A clear plastic tube, 684 mm tall and full of cassettes, stands beside a printer in a socket at its foot. It needs a second hold higher up, through which the user lowers it by hand.

- Datum: the tube's axis, z from its foot.
- Tube: 45.5 (x) by 32.5 (y), corners R2.5. Its foot has a tab behind, 10 wide, standing out 4, which must pass too, and only one way round.
- Support: the printer's side wall, outer face at x 26.5, 1.21 thick. Two M3 x 8 screws come through it from inside at y ±22.5, z 202.
- A 10 N knock at the tube's top puts about 35 N on this part, in any direction.
- The tube must not be scratched, and must find its way in without aiming.
- Quantity: 150 a year.

The tube is drawn through this part at every filling, so it is acetal, which slides well and is softer on clear plastic than metal. It is milled from sheet.

The opening is 45.8 x 32.8 mm, 0.15 mm clear on each side, so the tube stands steady. A keyway 11.2 mm wide lets the tab through at the rear only. The top edge has a 1 mm lead-in all round.

The block is 56 mm wide and 10 mm thick. That width puts both screws beside the opening, where there is solid material for their threads; between opening and wall only 3.6 mm remains. Each screw engages 6.8 mm. When the knock pulls away from the wall, each takes about 17 N. On the far side 8 mm of material closes the ring.

The part in OpenSCAD (millimetres):

```openscad
// Magazine guide.

$fn = 96;
eps = 0.01;

SHEET = 1.21;
WIDTH = 176;
HALF = WIDTH / 2;
INNER = HALF - SHEET;
MAGAZINE_X = -114.5;
MAGAZINE_L = 45.5;
MAGAZINE_W = 32.5;
MAGAZINE_R = 2.5;
MAGAZINE_PLAY = 0.3;
FEED_GAP = 0.6;  // to the hood
FEED_END = -HALF - FEED_GAP - MAGAZINE_X;
SOCKET_R = 2;
LEAD_IN = 1;
MAGAZINE_KEY = [10, 4];  // width, and how far it stands out behind the tube
KEYWAY_PLAY = 0.6;
KEY_ROOT_R = 1.5;
GUIDE_Z = 197;
GUIDE_T = 10;
GUIDE_X = -31;
GUIDE_W = 56;

// Guide screws, M3 x 8
SCREW_D = 3;
SCREW_L = 8;
PITCH = 0.5;
SCREW_X = -INNER - MAGAZINE_X;  // where the heads bear
SCREW_Y = GUIDE_W / 2 - 5.5;

function arc(x, y, r, from, to) =
    let (steps = $fn / 4)
    [for (i = [0 : steps])
        let (a = from + (to - from) * i / steps)
        [x + r * cos(a), y + r * sin(a)]];

// Plan of an opening that takes the magazine, widened all round by grow.
// The key lets it in one way round only.
function keyed_outline(grow = 0) =
    let (
        rear = (MAGAZINE_W + MAGAZINE_PLAY) / 2,
        x = (MAGAZINE_L + MAGAZINE_PLAY) / 2 - MAGAZINE_R,
        y = rear - MAGAZINE_R,
        side = MAGAZINE_KEY[0] / 2 + KEYWAY_PLAY,
        key_x = side - MAGAZINE_R,
        key_y = MAGAZINE_W / 2 + MAGAZINE_KEY[1] + KEYWAY_PLAY - MAGAZINE_R,
        root_x = side + KEY_ROOT_R,
        root_y = rear + KEY_ROOT_R,
        r = MAGAZINE_R + grow,
        root_r = KEY_ROOT_R - grow
    )
    concat(
        arc(x, -y, r, -90, 0),
        arc(x, y, r, 0, 90),
        arc(root_x, root_y, root_r, 270, 180),
        arc(key_x, key_y, r, 0, 90),
        arc(-key_x, key_y, r, 90, 180),
        arc(-root_x, root_y, root_r, 0, -90),
        arc(-x, y, r, 90, 180),
        arc(-x, -y, r, 180, 270)
    );

// The opening through a block of height h, with its lead-in at the top.
module magazine_opening(h) {
    levels = [[-eps, 0], [h - LEAD_IN, 0], [h + eps, LEAD_IN + eps]];  // height, grow
    n = len(keyed_outline());
    last = len(levels) - 1;

    polyhedron(
        points = [for (l = levels) for (p = keyed_outline(l[1])) [p[0], p[1], l[0]]],
        faces = concat(
            [[for (i = [0 : n - 1]) i]],
            [for (k = [0 : last - 1]) for (i = [0 : n - 1])
                let (a = k * n + i, b = k * n + (i + 1) % n)
                each [[a, a + n, b + n], [a, b + n, b]]],
            [[for (i = [n - 1 : -1 : 0]) last * n + i]]
        )
    );
}

// A block that the magazine is pushed into, with a lead-in and a keyway.
module magazine_holder(x, y, z, radius) {
    translate([0, 0, z[0]])
        difference() {
            linear_extrude(z[1] - z[0])
                offset(r = radius)
                    offset(delta = -radius)
                        translate([x[0], y[0]])
                            square([x[1] - x[0], y[1] - y[0]]);
            magazine_opening(z[1] - z[0]);
        }
}

// A hole on each screw's axis, between two depths under its head.
module drill(d, start, end) {
    for (s = [-1, 1])
        translate([SCREW_X - start, s * SCREW_Y, GUIDE_Z + GUIDE_T / 2])
            rotate([0, -90, 0])
                cylinder(d = d, h = end - start);
}

// Blind threads: the tap goes run_out pitches past the screw, the drill as many further.
module tapped(run_out = 2) {
    drill(SCREW_D, -1, SCREW_L + run_out * PITCH);
    drill(SCREW_D - PITCH, 0, SCREW_L + 2 * run_out * PITCH);
}

difference() {
    magazine_holder(
        [GUIDE_X, FEED_END + FEED_GAP],
        [-GUIDE_W / 2, GUIDE_W / 2],
        [GUIDE_Z, GUIDE_Z + GUIDE_T],
        SOCKET_R
    );
    tapped();
}
```
